In a precision turntable, the table's spindle runs in two bearings of 80 outside and 16 width, held 54 apart by a spacer between their outer rings and one between their inner rings. They need a steady fit from 0 to 40 °C, but the housing around them is aluminium; design what holds them in it. From the housing's seat, the housing is bored 92 below, with a 118 recess 30 deep above and six M5 threads on a 104 circle, starting at 30°. The lower outer ring rests 73 below the seat, and the upper one ends 13 above it. The spindle's locknut, 70 across and 11 wide, is tightened against the lower inner ring from below. A retainer, 104 across with a spigot 2.8 long, goes on top with six M4 on a 92 circle and clamps the rings with 7.5 kN. The spindle brings about 25 kg in any attitude. Thirty a year are needed.

An 80 bore in aluminium would outgrow a steel ring by 80 x 11.5e-6 x 20 = 0.018 over 20 K, and the fit would go. The holder is therefore C45 steel, which expands with the rings. It is turned from tube and its 80 H6 bore is ground.

The body is 91.9 in the 92 bore. That play keeps the aluminium from squeezing it in the cold, and only the flange locates it. The wall is 6.

One bore takes both bearings. At its foot, a lip of 74 bore and 6 thickness supports the lower outer ring; 7.5 kN shears it at 7,500 / (π x 80 x 6) = 5 MPa.

The flange is 117 across and 15 thick. Its M5 heads are sunk 5.5, because the retainer lies over them. The retainer's M4 threads are 10 deep, between the M5 screws.

CAD program (CadQuery, mm):

```python
"""Spin cartridge. The housing's seat is at z = 35."""

import math
import cadquery as cq

EASY = 0.1  # play of the body in the housing's bore
LEAD = 0.5  # lead-in chamfer
PITCH = {3: 0.5, 4: 0.7, 5: 0.8, 6: 1, 8: 1.25, 10: 1.5}
CORE = {3: 2.5, 4: 3.3, 5: 4.2, 6: 5, 8: 6.8, 10: 8.5}
CLEAR = {3: 3.4, 4: 4.5, 5: 5.5, 6: 6.6, 8: 9, 10: 11, 12: 13.5}
COUNTERBORE = {3: 6, 4: 7.5, 5: 9.5, 6: 11, 8: 14, 10: 17.5}
POINT = 140  # carbide drills
RUN_ON = 3  # pitches of core hole under a blind thread


def polar(r, angle):
    return (r * math.cos(math.radians(angle)), r * math.sin(math.radians(angle)))


def circle(pcd, count, start=0):
    return [polar(pcd / 2, start + 360 * k / count) for k in range(count)]


ROOM = 21  # depth of the encoder's space, behind the spindle's motor
STACK_END = -10
SMALL_BEARING = (50, 80, 16)  # 7010: bore, outside, width
SMALL_NUT = (50, 1.5, 70, 61, 11)  # KM10: thread, pitch, outside, face, width
TILT_STACK = 34
SMALL_NUT_SEAT = STACK_END - TILT_STACK - 1 - SMALL_NUT[4]
SMALL_LIP = 74
RETAINER_SPIGOT = 2  # so far it enters the bore; its other 0.8 is a gap under the retainer, which bears on the outer ring alone
RETAINER_SCREWS = circle(92, 6)
M4_THREAD = 10
BEARING_LIP = 6
TAIL_END = -115
SPIN_DECK = TAIL_END + ROOM
SPIN_BEARING_TOP = 48
REAR_BEARING_Z = SPIN_DECK - SMALL_NUT_SEAT
RECESS_D, RECESS_Z = 118, SPIN_BEARING_TOP + RETAINER_SPIGOT
SPIN_CARTRIDGE_D, SPIN_CARTRIDGE_Z = 92, RECESS_Z - 15
SPIN_CARTRIDGE_SCREWS, SPIN_CARTRIDGE_SINK = circle(104, 6, 30), 5.5


def cartridge(body, flange, bearing, lip, seat, flange_z, top):
    foot = seat - BEARING_LIP
    body_r, flange_r = (body - EASY) / 2, flange / 2
    lip_r, bore_r = lip / 2, bearing[1] / 2
    outside = [
        (body_r - 1, foot),
        (body_r, foot + 1),
        (body_r, flange_z),
        (flange_r - LEAD, flange_z),
        (flange_r, flange_z + LEAD),
        (flange_r, top - LEAD),
        (flange_r - LEAD, top),
    ]
    inside = [
        (bore_r + 1, top),
        (bore_r, top - 1),
        (bore_r, seat),
        (lip_r, seat),
        (lip_r, foot + LEAD),
        (lip_r + LEAD, foot),
    ]
    return revolved(outside + inside)


def revolved(points):
    return cq.Workplane("XZ").polyline(points).close().revolve(360, (0, 0, 0), (0, 1, 0))


def cone(d):
    """Height of a drill's point."""
    return d / 2 / math.tan(math.radians(POINT / 2))


def tapped(size, depth):
    floor = -depth - RUN_ON * PITCH[size]
    core_r = CORE[size] / 2
    return revolved([
        (0, floor - cone(CORE[size])),
        (core_r, floor),
        (core_r, -depth),
        (size / 2, -depth),
        (size / 2, 0),
        (0, 0),
    ])


piece = cartridge(SPIN_CARTRIDGE_D, RECESS_D - 1, SMALL_BEARING, SMALL_LIP, REAR_BEARING_Z, SPIN_CARTRIDGE_Z, RECESS_Z)

piece = (
    piece.copyWorkplane(cq.Workplane("XY", origin=(0, 0, RECESS_Z)))
    .pushPoints(SPIN_CARTRIDGE_SCREWS)
    .cboreHole(CLEAR[5], COUNTERBORE[5], SPIN_CARTRIDGE_SINK, RECESS_Z - SPIN_CARTRIDGE_Z)
)

thread = tapped(4, M4_THREAD).val()
threads = (
    cq.Workplane("XY", origin=(0, 0, RECESS_Z))
    .pushPoints(RETAINER_SCREWS)
    .eachpoint(lambda loc: thread.moved(loc), True)
)

result = piece.cut(threads)
```
